The servo needs an output arm that pilots can link to a swashplate. Take the shaft's top end as z=0, on its axis.

The shaft has a 25-tooth spline, 5.9 mm over the tips and 5.3 at the roots, chamfered at the top and full from z=-0.5 down to z=-3.9. An M3x6 screw with a 4.8 mm head goes into its end, where the thread is 5 deep. The servo's case lies at z=-5.1 and must not be touched. Rod links use screws in 1.5 mm holes, about 8 mm from the axis. At stall one rod pulls 166 N, which is 1.35 N m. There should be no play on the spline, and pilots want to trim the arm in steps finer than one tooth. Oil, sun and vibration. 20,000 a year.

A round disc lets the rod leave in any direction, so I use one 20.6 mm across and 2.3 thick. Acetal is tough, keeps its size in damp and moulds the fine spline directly. Sun makes plain acetal brittle, so I use a black UV-stabilised grade. The spline flanks see about 1,350 / (25 x 0.3 x 2.8 x 2.8) = 23 MPa at stall.

The socket is 3.8 mm long, nearly the whole spline. It is 0.06 mm smaller than the shaft, to be sure of taking up the play. Socket and shaft together stray about 0.04 mm either way, so at 0.02 mm smaller a pair could be 0.02 mm loose. 0.06 leaves 0.02 to 0.10 mm of press and stretches the acetal by 1.7% at most. A cone at its mouth leads the teeth in. Its hub stops 1.3 mm above the case.

Twelve 1.5 mm holes lie in four rows of three, 7.35 and 8.1 mm from the axis. A quarter turn is 6.25 spline teeth, so moving the link to the next row trims the arm by 3.6° instead of 14.4°. At the outer holes 166 N gives 48 MPa on the hole wall.

The screw head sits in a 0.6 mm recess on a 1.7 mm web, which leaves 4.3 mm of screw in the shaft.

The model, in CadQuery:

```python
"""Horn, moulded in black UV-stabilised acetal. Here z=0 is the disc's upper face, 2.3 mm above the shaft's top end."""

from math import cos, degrees, radians, sin, tan
import cadquery as cq

DRAFT = 1.0
ROOT_R = 0.5
OUTPUT_Z = 25.9
SHAFT_L = 15.8
SPLINE_TEETH, SPLINE_D, SPLINE_ROOT_D, SPLINE_LAND, SPLINE_L = 25, 5.9, 5.3, 0.14, 3.8
HORN_Z, HORN_D, HORN_T = 44.0, 20.6, 2.3
HORN_HOLE_D, HORN_ROW_R, HORN_HOLE_PITCH = 1.5, 7.35, 3.45
HORN_GROOVE_D, HORN_RING_D, HORN_GROOVE_DEPTH, HORN_RIBS, HORN_RIB_W = 9.0, 6.8, 0.3, 8, 0.4
HORN_RING_H, HORN_RECESS_D, HORN_RECESS_DEPTH = 0.4, 5.7, 0.6
HORN_HUB_D, HORN_HOLE_CLEAR_D, SPLINE_PRESS = 9.0, 3.2, 0.06  # the press is more than socket and shaft stray, so no horn is loose


def lean(height, angle):
    """How far a drafted wall moves over that height."""
    return height * tan(radians(angle))


def polar(d, angle):
    return (d / 2 * cos(radians(angle)), d / 2 * sin(radians(angle)))


def serration(press=0.0):
    """Corners of the output spline, with a tooth on +x; of its socket, if made smaller by press."""
    step, land = 360 / SPLINE_TEETH, degrees(SPLINE_LAND / SPLINE_D)
    tooth = [(SPLINE_ROOT_D, land - step / 2), (SPLINE_D, -land), (SPLINE_D, land), (SPLINE_ROOT_D, step / 2 - land)]
    return [polar(d - press, k * step + at) for k in range(SPLINE_TEETH) for d, at in tooth]


socket_top = OUTPUT_Z + SHAFT_L - HORN_Z
hub_end = socket_top - SPLINE_L

# Disc, hub and the raised ring round the screw
horn = (
    cq.Workplane("XZ")
    .polyline([
        (0, hub_end),
        (HORN_HUB_D / 2 - 0.1, hub_end),
        (HORN_HUB_D / 2, -HORN_T),
        (HORN_D / 2, -HORN_T),
        (HORN_D / 2 - lean(HORN_T, DRAFT), 0),
        (HORN_GROOVE_D / 2 - 0.1, 0),
        (HORN_RING_D / 2 - 0.05, HORN_RING_H),
        (0, HORN_RING_H),
    ])
    .close()
    .revolve(360, (0, 0), (0, 1))
)
horn = horn.edges(cq.selectors.RadiusNthSelector(2)).fillet(ROOT_R)  # hub root
horn = horn.edges(cq.selectors.RadiusNthSelector(-2)).fillet(0.2)  # upper rim of the disc

# A groove round the ring, crossed by ribs that slope down
draft = lean(HORN_RING_H + HORN_GROOVE_DEPTH, DRAFT)
groove = (
    cq.Workplane("XZ")
    .polyline([
        (HORN_RING_D / 2, HORN_RING_H),
        (HORN_GROOVE_D / 2, HORN_RING_H),
        (HORN_GROOVE_D / 2 - draft, -HORN_GROOVE_DEPTH),
        (HORN_RING_D / 2 + draft, -HORN_GROOVE_DEPTH),
    ])
    .close()
    .revolve(360, (0, 0), (0, 1))
)
rib_pair = (
    cq.Workplane("YZ")
    .polyline([
        (-HORN_RIB_W / 2, HORN_RING_H),
        (HORN_RIB_W / 2, HORN_RING_H),
        (HORN_RIB_W / 2 + draft, -HORN_GROOVE_DEPTH),
        (-HORN_RIB_W / 2 - draft, -HORN_GROOVE_DEPTH),
    ])
    .close()
    .extrude(HORN_GROOVE_D, both=True)
)
for k in range(HORN_RIBS // 2):
    groove = groove.cut(rib_pair.rotate((0, 0, 0), (0, 0, 1), k * 360 / HORN_RIBS))
horn = horn.cut(groove)

# Recess for the screw head
recess_h = HORN_RING_H + HORN_RECESS_DEPTH
horn = horn.cut(
    cq.Workplane(obj=cq.Solid.makeCone(
        HORN_RECESS_D / 2 - lean(recess_h, DRAFT), HORN_RECESS_D / 2, recess_h, cq.Vector(0, 0, -HORN_RECESS_DEPTH)
    ))
)

# Four rows of three holes, and the screw hole
holes = []
for y in (-HORN_HOLE_PITCH, 0, HORN_HOLE_PITCH):
    holes += [(HORN_ROW_R, y), (-HORN_ROW_R, y), (y, HORN_ROW_R), (y, -HORN_ROW_R)]
horn = horn.copyWorkplane(cq.Workplane("XY")).pushPoints(holes).hole(HORN_HOLE_D, HORN_T)
horn = horn.copyWorkplane(cq.Workplane("XY")).hole(HORN_HOLE_CLEAR_D, -socket_top)

# Splined socket with a lead-in
socket = (
    cq.Workplane("XY", origin=(0, 0, socket_top))
    .polyline(serration(SPLINE_PRESS))
    .close()
    .extrude(-SPLINE_L)
)
lead_in = cq.Workplane(obj=cq.Solid.makeCone(
    SPLINE_D / 2 + 0.15, SPLINE_ROOT_D / 2 - 0.05, 0.45, cq.Vector(0, 0, hub_end)
))
horn = horn.cut(socket).cut(lead_in)

result = horn
```
